A valve's worm gearbox needs an output member that turns the stem 90° with 24 N m, outdoors but greased; 3,000 a year. Heights are from the neck's top face: a single-start, right-hand worm, module 2.5, pitch diameter 28 mm, passes 49 mm from the stem's axis at 38 mm; the housing has a 32 mm bore up to a thrust face at 22 mm, the cover a 40 mm bore from 55.4 to 65.4 mm, and two stop screws at 33 mm, on the side away from the worm and 25 mm either side of the axis, end 13 mm behind it. The stem stands 32 mm high, 12.66 mm across with flats 9.42 mm apart that lie parallel to the worm when shut and across it when open, and a pointer plate on top must clear the cover and follow the disc.

At 49 mm centres the pitch radius is 35 mm, or 28 teeth to the full circle. Only about 130° of it is toothed, since travel is 90°. Its flanks stand 13 mm off the axis, so each meets its stop screw squarely at the end of travel.

Straight helical teeth, 20 mm wide, touch the worm at a point. Hence cast 42CrMo4 with induction-hardened teeth; the hub stays soft.

Journals of 31.92 and 39.92 mm turn in housing and cover with 0.08 mm of play, and shoulders leave 0.4 mm of end play. Each journal has an O-ring groove.

The stem enters a blind slot, 9.5 mm wide, that ends 1 mm above it. No leak path runs up through the hub. The slot lies at 135° to the middle tooth, which puts the disc right at both ends.

The top stands 1.6 mm above the cover, with an M4 thread and a 4 mm pin hole for the pointer.

The part in FreeCAD (millimetres):

```python
"""Gear segment."""

import math
import FreeCAD as App
import Part
from FreeCAD import Vector

STOCK = 2  # on faces that are machined
DRAFT = 1.5
FILLET_R = 3
CHAMFER = 0.5  # on machined edges
SLOPE = math.tan(math.radians(DRAFT))
SCREW_D, SCREW_PITCH = 4, 0.7  # pan head, on the indicator
END_CHAMFER = 1
FLATS = 9.5
MODULE, TEETH, PRESSURE_ANGLE, BACKLASH = 2.5, 28, 20, 0.25
WORM_D = 28
ADDENDUM, DEDENDUM = MODULE, 1.25 * MODULE
LEAD = math.pi * MODULE
LEAD_ANGLE = math.degrees(math.atan(MODULE / WORM_D))
GEAR_R = MODULE * TEETH / 2
WORM_Z = 38
CASE_TOP = 55
THRUST_Z = 22
STOP_Z = 33
PIN_D = 4
GASKET_GAP = 0.4
COVER_Z = CASE_TOP + GASKET_GAP
INDICATOR_Z = 67
KEY_PIN_Y = 12
KEY_SEAT_L = 10
SCREW_THREAD_L = 9
GEAR_W, HUB_D, HUB_BLEND, FLANK = 20, 46, 4, 13
LOWER_JOURNAL, UPPER_JOURNAL, HUB_PLAY, END_PLAY = 32, 40, 0.08, 0.4
GROOVE_W = 3.15
GROOVE_DEPTH = 2
HUB_SEALS = ((LOWER_JOURNAL, 6), (UPPER_JOURNAL, COVER_Z + 6))  # journal, height
SOCKET_L, SOCKET_R, SOCKET_TO = 16, 3.5, 33  # a blind slot for the stem's flats
DISC_LINE = 135  # the angle of socket, disc and arrows on the segment

ORIGIN, Z_AXIS = Vector(0, 0, 0), Vector(0, 0, 1)


def polar(r, angle):
    return Vector(r * math.cos(math.radians(angle)), r * math.sin(math.radians(angle)), 0)


def revolved(points):
    """A solid about z from points (radius, height), its seam at the back, away from the teeth."""
    profile = Part.makePolygon([Vector(-r, 0, z) for r, z in points + points[:1]])
    return Part.Face(profile).revolve(ORIGIN, Z_AXIS, 360)


def drilled(d, depth):
    """The room of a drilled hole with its point, down from z = 0."""
    return revolved([(0, 0), (0, -depth - 0.3 * d), (d / 2, -depth), (d / 2, 0)])


def tapped(d, pitch, depth):
    """The room of a blind thread, drilled two pitches deeper."""
    thread = Part.makeCylinder(d / 2, depth, Vector(0, 0, -depth))
    return thread.fuse(drilled(d - pitch, depth + 2 * pitch))


def quadrant_outline(inset, z):
    """Hub and quadrant, with the flanks along x and y."""
    edge = GEAR_R + ADDENDUM + STOCK
    hub_r = HUB_D / 2 - 0.5
    flank = FLANK - inset

    # where the flanks meet the hub
    y = -FLANK - FILLET_R
    x = math.sqrt((hub_r + FILLET_R) ** 2 - y ** 2)
    to_hub = math.degrees(math.atan2(y, x)) + 180
    first = [Vector(x, y, 0) + polar(FILLET_R + inset, a) for a in (90, (90 + to_hub) / 2, to_hub)]
    second = [Vector(p.y, p.x, 0) for p in reversed(first)]

    sides = Part.makePolygon([
        second[-1],
        Vector(-flank, edge, 0),
        Vector(edge, edge, 0),
        Vector(edge, -flank, 0),
        first[0],
    ])
    arcs = [
        Part.Arc(*first).toShape(),
        Part.Arc(first[-1], polar(hub_r - inset, 225), second[0]).toShape(),
        Part.Arc(*second).toShape(),
    ]
    return Part.Wire(sides.Edges + arcs).translated(Vector(0, 0, z))


def segment_casting():
    """A hub, and a quadrant whose square flanks meet the stop screws; parted at their height."""
    low, high, edge = WORM_Z - GEAR_W / 2, WORM_Z + GEAR_W / 2, GEAR_R + ADDENDUM + STOCK
    hub = lambda z: (HUB_D / 2 - abs(z - STOP_Z) * SLOPE, z)
    stub = LOWER_JOURNAL / 2 + STOCK
    neck = HUB_D / 2 - 1
    rim = revolved([
        (0, THRUST_Z),
        (neck, THRUST_Z),
        (neck, low),
        (2 * edge, low),
        (2 * edge, high),
        (neck, high),
        (neck, COVER_Z),
        (0, COVER_Z),
    ])
    corners = [
        e for e in rim.Edges
        if isinstance(e.Curve, Part.Circle)
        and abs(e.Curve.Radius - neck) < 0.01
        and low - 1 < e.Curve.Center.z < high + 1
    ]
    rim = rim.makeFillet(HUB_BLEND, corners)
    inset = GEAR_W * SLOPE
    sections = [
        quadrant_outline(inset, STOP_Z - GEAR_W),
        quadrant_outline(0, STOP_Z),
        quadrant_outline(inset, STOP_Z + GEAR_W),
    ]
    quadrant = Part.makeLoft(sections, True, True).rotated(ORIGIN, Z_AXIS, -45)
    body = revolved([
        (0, END_PLAY - STOCK),
        (stub, END_PLAY - STOCK),
        (stub + 0.5, THRUST_Z - STOCK),
        hub(THRUST_Z - STOCK),
        hub(STOP_Z),
        hub(INDICATOR_Z + STOCK),
        (0, INDICATOR_Z + STOCK),
    ])
    return rim.common(quadrant).fuse(body)


def tooth_gap():
    """One involute gap, about x."""
    pressure = math.radians(PRESSURE_ANGLE)
    base, root = GEAR_R * math.cos(pressure), GEAR_R - DEDENDUM
    involute = lambda a: math.tan(a) - a
    half = lambda r: math.degrees((LEAD / 2 + BACKLASH) / (2 * GEAR_R) - involute(pressure) + involute(math.acos(min(base / r, 1))))
    radii = [base + (GEAR_R + 1.2 * ADDENDUM - base) * (k / 5) ** 1.5 for k in range(6)]
    left, right = ([polar(r, side * half(r)) for r in radii] for side in (1, -1))
    left_flank, right_flank = Part.BSplineCurve(), Part.BSplineCurve()
    left_flank.interpolate(left)
    right_flank.interpolate(right[::-1])
    left_root, right_root = polar(root, half(root)), polar(root, -half(root))
    return Part.Wire([
        Part.makeLine(left_root, left[0]),
        left_flank.toShape(),
        Part.makeLine(left[-1], right[-1]),
        right_flank.toShape(),
        Part.makeLine(right[0], right_root),
        Part.makeLine(right_root, left_root),
    ])


def socket():
    slot = Part.makeBox(SOCKET_L, FLATS, SOCKET_TO, Vector(-SOCKET_L / 2, -FLATS / 2, 0))
    upright = [e for e in slot.Edges if abs(e.Vertexes[0].Z - e.Vertexes[-1].Z) > 1]
    return slot.makeFillet(SOCKET_R, upright).rotated(ORIGIN, Z_AXIS, DISC_LINE)


shoulder = COVER_Z - END_PLAY
twist = math.degrees(GEAR_W * math.tan(math.radians(LEAD_ANGLE)) / GEAR_R)
sweep = Part.BRepOffsetAPI.MakePipeShell(Part.makePolygon([ORIGIN, Vector(0, 0, 2 * GEAR_W)]))
sweep.setAuxiliarySpine(Part.makeHelix(360 / twist * GEAR_W, 2 * GEAR_W, 1), True, 0)
sweep.add(tooth_gap())
sweep.build()
sweep.makeSolid()
gap = sweep.shape().translated(Vector(0, 0, WORM_Z - GEAR_W))

# journals, shoulders and tooth tips
lower_r, tip_r, upper_r = (LOWER_JOURNAL - HUB_PLAY) / 2, GEAR_R + ADDENDUM, (UPPER_JOURNAL - HUB_PLAY) / 2
turned = revolved([
    (0, END_PLAY),
    (lower_r - CHAMFER, END_PLAY),
    (lower_r, END_PLAY + CHAMFER),
    (lower_r, THRUST_Z),
    (tip_r, THRUST_Z),
    (tip_r, shoulder),
    (upper_r, shoulder),
    (upper_r, INDICATOR_Z - CHAMFER),
    (upper_r - CHAMFER, INDICATOR_Z),
    (0, INDICATOR_Z),
])
for d, z in HUB_SEALS:
    base = Vector(0, 0, z - GROOVE_W / 2)
    groove = Part.makeCylinder(d / 2, GROOVE_W, base).cut(Part.makeCylinder(d / 2 - GROOVE_DEPTH, GROOVE_W, base))
    turned = turned.cut(groove)

segment = segment_casting().common(turned)
for k in range(-6, 6):
    segment = segment.cut(gap.rotated(ORIGIN, Z_AXIS, (k + 0.5) * 360 / TEETH - twist))
segment = segment.cut(socket())
bottom = min(segment.Faces, key=lambda face: face.CenterOfMass.z)
mouth = min(bottom.Wires, key=lambda wire: wire.Length)
segment = segment.makeChamfer(END_CHAMFER, mouth.Edges)
segment = segment.cut(tapped(SCREW_D, SCREW_PITCH, SCREW_THREAD_L).translated(Vector(0, 0, INDICATOR_Z)))
segment = segment.cut(drilled(PIN_D, KEY_SEAT_L).translated(polar(KEY_PIN_Y, DISC_LINE + 90) + Vector(0, 0, INDICATOR_Z)))

result = segment
Part.show(result)
```
